Connect a mower's blade to its motor, measuring upward from the blade's top face. The blade is 1.5 mm thick with a 20 mm bore and four holes for M5 screws on an 18 mm radius, put in from below. The motor's shaft is 10 mm across with a flat 4.5 mm from its axis. It ends at 3.5 mm and has an M5 thread in its tip. The motor's housing has its underside at 23.5 mm, with a hole about 30 mm wide round the shaft, and the motor's face lies at 27.5 mm, with a spigot that fills the hole down to 25.5 mm. Wet clippings should be kept from the shaft's bearing. It runs at 3,000 rpm with up to 0.7 N m, plus blows from sticks. 8,000 a year.

At 3,000 rpm the blade must run true, so bore, seat and spigot are turned in aluminium 6061, which also resists wet grass. A 19.9 mm spigot centres the blade, and a 48 mm flange backs it up round the four screws. The flange is 9.5 mm thick to give the M5 threads enough length in soft metal.

Two fixings hold the shaft. A set screw 17 mm up presses on the flat and carries the torque. A screw from below goes through a 5 mm web into the shaft's tip, so the hub can't drop off if the set screw loosens.

The 26 mm neck rises to 24.5 mm and so enters the housing's hole by 1 mm. Clippings have to turn a corner to reach the bearing, and nothing rubs.

The model, in CadQuery:

```python
"""Blade hub."""

import math
import cadquery as cq

BLADE_Z = 65


def ring_of(radius, count, start=0):
    return [(radius * math.cos(a := math.radians(start + 360 * k / count)), radius * math.sin(a)) for k in range(count)]


CUP_Z = 90
CUP_FLOOR = 4
SHAFT_D = 10
SHAFT_L = 24
BLADE_T = 1.5
BLADE_BOLTS = ring_of(18, 4, 45)
BLADE_BORE = 20
HUB_FLANGE_D, HUB_FLANGE_T, HUB_NECK_D, HUB_H, SET_SCREW_Z = 48, 9.5, 26, 24.5, 17

HUB_WEB = CUP_Z + CUP_FLOOR - SHAFT_L - BLADE_Z - BLADE_T


def hub_profile():
    """From the spigot in the blade up to the neck, which forms a labyrinth in the hole of the motor's housing: radius, z."""
    spigot, flange, neck = BLADE_BORE / 2 - 0.05, HUB_FLANGE_D / 2, HUB_NECK_D / 2
    return [
        (spigot - 0.4, -BLADE_T),
        (spigot, 0.4 - BLADE_T),
        (spigot, 0),
        (flange, 0),
        (flange, HUB_FLANGE_T - 0.5),
        (flange - 0.5, HUB_FLANGE_T),
        (neck, HUB_FLANGE_T),
        (neck, HUB_H - 0.5),
        (neck - 0.5, HUB_H),
    ]


hub = (
    cq.Workplane("XZ")
    .polyline([
        (2.75, -BLADE_T),
        *hub_profile(),
        (SHAFT_D / 2 + 0.5, HUB_H),
        (SHAFT_D / 2, HUB_H - 0.5),
        (SHAFT_D / 2, HUB_WEB),
        (2.75, HUB_WEB),
    ])
    .close()
    .revolve(360, (0, 0), (0, 1))
)
bolt_holes = cq.Workplane("XY").pushPoints(BLADE_BOLTS).circle(5 / 2).extrude(HUB_FLANGE_T)
set_screw_hole = cq.Workplane("YZ").center(0, SET_SCREW_Z).circle(5 / 2).extrude(HUB_NECK_D / 2 + 1)

result = hub.cut(bolt_holes).cut(set_screw_hole)
```
